- Sits on a robot's deck and presents a bottle and a medicine tray to an arm that has no camera; both must stand within 0.5 mm of their places.
- Datum: bin centre, deck surface; x right, y back.
- Bottle: 58 mm across, 230 high, 520 g, centred at (21, -25), foot at z = 4. The arm lifts it 60 mm before it swings away.
- Medicine tray: 64 x 41 x 18, corners R4, centred at (24, 32), foot at z = 30. Underneath, at (41, 34), it has a tapered hole, 11.6 mm at the mouth, 5.6 at the top, 6.8 deep. It must go in one way round only.
- A third space for small things.
- Deck holes, M4: (-36, 40), (-36, -28), (54, -49).
- A screw head with a 15 mm washer stands 3.95 mm high at (13, -48).
- Room: 63 mm left, right and front, 90 back. Older users refill it by hand. 2 a year.

Since the arm cannot look, the bin has to put things in place. A user sets the bottle down roughly, and a cone 72 mm wide at the mouth, trimmed by the walls on three sides, leads it into a cup with 0.4 mm of play all round. The tray's nest flares by up to 3.2 mm a side, as far as the walls allow, above a 4 mm straight seat with the same play. A small cone on the nest's floor enters the tray's hole; turned round, the tray rides up on it and is plainly wrong.

These tapers and the raised floor under the tray suit printing, in PETG, flat on the floor with no support. Walls are 2.4 mm.

The outside is 124 x 114 x 48 mm. After a 60 mm lift the bottle's foot clears the rim by 16 mm.

The floor is 4 mm thick for the deck screw's sake: a 15.6 mm opening lets the 3.95 mm head stand just below the bottle. The front right bolt goes down an 8.6 mm well beside the cup.

The bolts do not locate the bin. Their 4.5 mm holes, in both bin and deck, let it sit up to 0.5 mm off; with the 0.4 mm of play, bottle or tray could then stand 0.9 mm from a place taken from the drawing, where 0.5 is allowed. So the arm is taught both places after the bin is bolted down, and again whenever the bin has been off. Meanwhile 0.4 mm shims all round hold bottle and tray in the middle of their play: taught from a load that stands to one side, a place could be missed by 0.8 mm. With the shims, the play takes 0.4 mm of the 0.5 and leaves 0.1 for error in the teaching. The shims are loose strips, slid down beside the load and pulled out after the teaching, so the bin needs no shape for them: even at the front wall, the bottle leaves them 0.6 mm.

The part in build123d (millimetres):

```python
"""Bin."""

import math
from build123d import *

CLEAR = {3: 3.4, 4: 4.5, 5: 5.5, 6: 6.6}
HEAD_ROOM = 15.6  # round an M5 head and its washer
LEAD_IN = 0.4
POST_Y = 145
UPPER_X = 150
BIN, BIN_AT, BIN_WALL, BIN_FLOOR, BIN_R = (124, 114, 48), (137, -97), 2.4, 4, 6
BIN_DIVIDERS, BIN_BOLTS = (-11, 9), [(-36, 40), (-36, -28), (54, -49)]
BOTTLE_D = 58
BOTTLE_AT = (21, -25)
MEDICINE = (64, 41, 18)
MEDICINE_AT = (24, 32)
MEDICINE_R = 4
GRIP_AT = (17, 2)
MEDICINE_FLOOR = BIN[2] - MEDICINE[2]
NEST_PLAY, CUP_SEAT, CUP_H, CUP_MOUTH = 0.4, 14, 26, 72  # a coned cup centres the bottle
NEST_SEAT, NEST_H, NEST_FLARE, KEY = 4, 12, 3.2, (10, 4, 6)  # a tapered nest centres the medicine box, and a cone (foot, tip, high) lets it in one way round only
ADD, CUT = Mode.ADD, Mode.SUBTRACT
UP = (0, 0, 1)
RIGHT = (1, 0, 0)
FRONT = (0, -1, 0)


def shifted(points, by):
    return [(x + by[0], y + by[1]) for x, y in points]


def level(z, on=Plane.XY):
    return on.offset(z)


def slab(outline, z0, z1, mode=ADD, on=Plane.XY):
    extrude(level(z0, on) * outline, amount=z1 - z0, dir=on.z_dir, mode=mode)


def block(x, y, z, mode=ADD):
    with Locations(tuple(sum(span) / 2 for span in (x, y, z))):
        Box(*(abs(span[1] - span[0]) for span in (x, y, z)), mode=mode)


def boss(d, z0, z1, at=((0, 0),), on=Plane.XY, mode=ADD):
    with Locations(level((z0 + z1) / 2, on)), Locations(*at):
        Cylinder(d / 2, abs(z1 - z0), mode=mode)


def bore(d, z0, z1, at=((0, 0),), on=Plane.XY):
    boss(d, z0, z1, at, on, CUT)


def turned(profile, at=((0, 0),), mode=ADD):
    """Revolves (radius, z) points about upright axes."""
    for x, y in at:
        with BuildSketch(Plane((x, y, 0), x_dir=RIGHT, z_dir=FRONT), mode=Mode.PRIVATE) as section:
            Polygon(*profile, align=None)
        revolve(section.sketch, Axis((x, y, 0), UP), mode=mode)


def rounded(size, radius, at=(0, 0)):
    with BuildSketch() as outline:
        with Locations(at):
            RectangleRounded(size[0], size[1], radius)
    return outline.sketch


def over_post_screw(at, high):
    turned([(0, 0), (HEAD_ROOM / 2, 0), (HEAD_ROOM / 2, high + 1), (HEAD_ROOM / 2 - 5, high + 6), (0, high + 6)], [at], CUT)  # room for its head, with a roof that prints


BIN_INSIDE = (BIN[0] - 2 * BIN_WALL, BIN[1] - 2 * BIN_WALL)


def cone_key(z, at, play=0, mode=ADD):
    foot, tip, high = KEY
    turned([(0, z), (foot / 2 + play, z), (tip / 2 + play, z + high + play), (0, z + high + play)], [at], mode)


BUTTON_HEAD = {3: (5.7, 1.65, 2), 4: (7.6, 2.2, 2.5), 5: (9.5, 2.75, 3), 6: (10.5, 3.3, 4)}

(x, y), cup, nest = BIN_DIVIDERS, BOTTLE_D / 2 + NEST_PLAY, [size + 2 * NEST_PLAY for size in MEDICINE[:2]]
seat_top, nest_top = MEDICINE_FLOOR + NEST_SEAT, MEDICINE_FLOOR + NEST_H
with BuildPart() as tray:
    slab(rounded(BIN[:2], BIN_R), 0, nest_top)
    chamfer(tray.faces().sort_by(Axis.Z)[0].edges(), LEAD_IN)
    block((-BIN[0] / 2, x), (-BIN[1] / 2, BIN[1] / 2), (BIN_FLOOR, nest_top), CUT)
    block((x, BIN[0] / 2), (-BIN[1] / 2, y), (CUP_H, nest_top), CUT)
    turned([(0, BIN_FLOOR), (cup, BIN_FLOOR), (cup, CUP_SEAT), (CUP_MOUTH / 2, CUP_H), (0, CUP_H)], [BOTTLE_AT], CUT)
    slab(rounded(nest, MEDICINE_R + NEST_PLAY, MEDICINE_AT), MEDICINE_FLOOR, seat_top, CUT)
    extrude(level(seat_top) * rounded(nest, MEDICINE_R + NEST_PLAY, MEDICINE_AT), amount=nest_top - seat_top, taper=-math.degrees(math.atan2(NEST_FLARE, nest_top - seat_top)), mode=CUT)
    cone_key(MEDICINE_FLOOR, shifted([GRIP_AT], MEDICINE_AT)[0])
    with BuildSketch(level(BIN_FLOOR)):  # walls and dividers
        RectangleRounded(*BIN[:2], BIN_R)
        RectangleRounded(*BIN_INSIDE, BIN_R - BIN_WALL, mode=CUT)
        with Locations((x, 0)):
            Rectangle(BIN_WALL, BIN[1])
        with Locations((x, y)):
            Rectangle(BIN[0] / 2 - x, BIN_WALL, align=(Align.MIN, Align.CENTER))
    extrude(amount=BIN[2] - BIN_FLOOR)
    bore(CLEAR[4], 0, BIN_FLOOR, BIN_BOLTS)  # these don't locate the bin: the arm is taught its places once it is bolted down
    bore(BUTTON_HEAD[4][0] + 1, BIN_FLOOR, CUP_H, BIN_BOLTS[-1:])
    over_post_screw((UPPER_X - BIN_AT[0], -POST_Y - BIN_AT[1]), BIN_FLOOR)

result = tray.part
```
